Two levelling rods keep a robot's gripper upright. We need the eye for their ends, four to a robot, 800 a year.

The datum is the axis of a 40 mm pin, fixed at one end in a lug. The eye turns on it on two tapered roller bearings, 68 mm outside and 19 mm wide, with 6 mm between them. On the lug's side comes a 68 mm seal, 10 mm wide. On the other side come a lock nut, 58 mm across and 9 mm high, and a 68 mm end cover, 8 mm thick. The lug's face has to stay 3 mm away.

The rod is S355 tube, 60 mm outside with a 5 mm wall. It starts 125 mm from the pin's axis, square to it, and is joined for good. Pin distances must match closely between the rods' ends.

The rod pushes and pulls with up to 9 kN, at every cycle. Damp hall.

A ring that flows into a round neck suits sand casting at 800 a year. Cast steel is needed because the eye is welded to its tube.

The ring is 100 mm across and 84 mm long. Each side has a 68 mm bore, 39 mm deep: 19 for the bearing and 20 for seal or nut and cover. Equal sides let the eye face either way. A 60 mm shoulder, 6 mm wide, separates the bearings. The wall round them is about 16 mm.

The neck tapers from 80 mm to the tube's size. It ends in a turned spigot, 49.7 mm by 25 mm, which centres the tube, with a 5 mm bevel for the weld. In the tube 9 kN gives 9,000 / 864 = 10 MPa. The weld sets the bevel. At 3 mm deep and 57 mm in mean diameter it would have 537 mm², and push and pull would swing it by 18,000 / 537 = 34 MPa at every cycle. A root that is not fused through bears only about 26 MPa for good, so such a weld might crack. The bevel therefore takes in the tube's whole wall, 5 mm, which brings the swing down to 18,000 / 864 = 21 MPa.

The bearing bores are finished after welding, which sets the pin distance free of distortion. The thick root of the neck may shrink in casting, so first pieces are X-rayed.

The model, in CadQuery:

```python
"""Rod eye."""

from math import radians, tan
import cadquery as cq

DRAFT = tan(radians(1.5))
STOCK = 4  # sets how far cuts reach beyond a finished face; what this casting carries there is EYE_STOCK
LEAD_IN = 0.8
PRESS = 0.04  # comes off the bore for a bearing's outer ring

OUTER, WIDTH, BETWEEN, NUT_HEIGHT = 68, 19, 6, 9  # bearings 32008, nut KM8
END_COVER = 8
EYE_MOUTH = NUT_HEIGHT + END_COVER + 3  # From an eye's face to its bearing: room for the nut and the cover.
EYE_LENGTH = 2 * (EYE_MOUTH + WIDTH) + BETWEEN
EYE_SHOULDER = OUTER - 8

ROD_D, EYE_RADIUS, EYE_NECK = 60, 50, 125
ROD_WALL, EYE_SPIGOT, EYE_STOCK, WELD_BEVEL = 5, 25, 3, 5  # the bevel takes in the tube's whole wall
SPIGOT_D = ROD_D - 2 * ROD_WALL - 0.3  # turned, for the tube's bore as drawn
EYE_END = [
    (EYE_NECK - WELD_BEVEL - 1, ROD_D / 2 + 1),
    (EYE_NECK, ROD_D / 2 - WELD_BEVEL),
    (EYE_NECK, SPIGOT_D / 2),
    (EYE_NECK + EYE_SPIGOT - 2, SPIGOT_D / 2),
    (EYE_NECK + EYE_SPIGOT, SPIGOT_D / 2 - 2),
]


def turned(profile):
    """A profile of (x, radius) revolved about the rod's axis."""
    return cq.Workplane("XY").polyline(profile).close().revolve(360, (0, 0, 0), (1, 0, 0))


# The casting: a drafted eye with a neck
half = EYE_LENGTH / 2 + EYE_STOCK
spigot = SPIGOT_D / 2 + EYE_STOCK
shoulder = EYE_NECK + EYE_STOCK

neck = turned([
    (20, 0),
    (20, 40),
    (60, 35),
    (95, 31.5),
    (shoulder, ROD_D / 2),
    (shoulder, spigot),
    (shoulder + EYE_SPIGOT - 1, spigot),
    (shoulder + EYE_SPIGOT, 0),
])

skin = (
    cq.Workplane("XY", origin=(0, 0, -half))
    .circle(EYE_RADIUS - half * DRAFT)
    .workplane(offset=half)
    .circle(EYE_RADIUS)
    .workplane(offset=half)
    .circle(EYE_RADIUS - half * DRAFT)
    .loft(ruled=True)
    .faces("<Z or >Z")
    .edges()
    .fillet(7)
    .union(neck)
    .edges("not(%LINE or %CIRCLE)")  # where the neck meets the eye
    .fillet(3)
)

# The turned end, with its weld bevel and spigot
end = EYE_NECK + EYE_SPIGOT
outside = ROD_D / 2 + 1
end_cut = turned([*EYE_END, (end, 0), (end + STOCK, 0), (end + STOCK, outside)])

# The bore, with a bearing seat from each face
face, seat = EYE_LENGTH / 2, (OUTER - PRESS) / 2
bore = (
    cq.Workplane("XZ")
    .polyline([
        (0, -face),
        (seat + LEAD_IN, -face),
        (seat, -face + LEAD_IN),
        (seat, -BETWEEN / 2),
        (EYE_SHOULDER / 2, -BETWEEN / 2),
        (EYE_SHOULDER / 2, BETWEEN / 2),
        (seat, BETWEEN / 2),
        (seat, face - LEAD_IN),
        (seat + LEAD_IN, face),
        (0, face),
    ])
    .close()
    .revolve(360, (0, 0, 0), (0, 1, 0))
)

# where the gate was
gate = (
    cq.Workplane("XY")
    .box(20, 24, 60, centered=(True, True, False))
    .translate((-EYE_RADIUS - 9, 0, -17))
)

facing = (
    cq.Workplane("XY")
    .circle(EYE_RADIUS + 4)
    .extrude(STOCK + 1)
)

eye = (
    skin
    .cut(end_cut)
    .cut(facing.translate((0, 0, face)))
    .cut(facing.translate((0, 0, -face - STOCK - 1)))
    .cut(bore)
    .cut(gate)
)

result = eye
```
